This is the upright that carries a reception robot's upper body on its chassis. Heights are from the top of the foot plate it is welded to.

- The underside of the top plate, also welded on, lies at 792 mm.
- A flat sheet spine, 48 mm wide, is welded against the front from 246 to 792 mm. A thin cable plate is welded round the upright at 200 mm.
- Four M8 socket screws hold the foot plate, 36 mm from the axis in both directions. Their 13 mm heads need to stay free.
- A visitor pushes the screen backward with 60 N, 895 mm up. Another may pull 150 N down on a hand, 200 mm to one side.
- Bending of this part may move the screen by 3 mm at most.
- Indoor use, 60 a year.

The push governs: 60 N x 0.895 m = 54 N m at the foot, against 30 N m from the hand. The spine wants a flat face to weld to, which a round tube lacks, so I take square tube, 40 x 40 x 2 mm, in S235, which welds easily.

Its section modulus is 3.47 cm³, so the stress at the foot is 16 MPa. Stiffness matters more than strength here, and the screen moves about 1 mm, well inside the 3 mm. The screw heads begin 29.5 mm from the axis and the tube ends at 20, which leaves 9.5 mm for the weld and the key.

The part is stock tube sawn square to 792 mm, with no holes. Everything that is screwed on goes to the plates and the spine. It is powder-coated after welding, together with them.

The model, in CadQuery:

```python
"""Column."""

import cadquery as cq

DECK_Z = 190
DECK_T = 8
DECK_TOP = DECK_Z + DECK_T
COLUMN = 40
COLUMN_WALL = 2
FOOT_T = 6
TOP_Z, TOP_T = 1000, 4
COLUMN_FROM, COLUMN_TO = DECK_TOP + FOOT_T, TOP_Z - TOP_T

profile = (
    cq.Sketch()
    .rect(COLUMN, COLUMN)
    .vertices()
    .fillet(2 * COLUMN_WALL)
)
bore = (
    cq.Sketch()
    .rect(COLUMN - 2 * COLUMN_WALL, COLUMN - 2 * COLUMN_WALL)
    .vertices()
    .fillet(COLUMN_WALL)
)

tube = (
    cq.Workplane("XY")
    .placeSketch(profile)
    .extrude(COLUMN_TO - COLUMN_FROM)
    .cut(cq.Workplane("XY").placeSketch(bore).extrude(COLUMN_TO - COLUMN_FROM))
)

result = tube
```
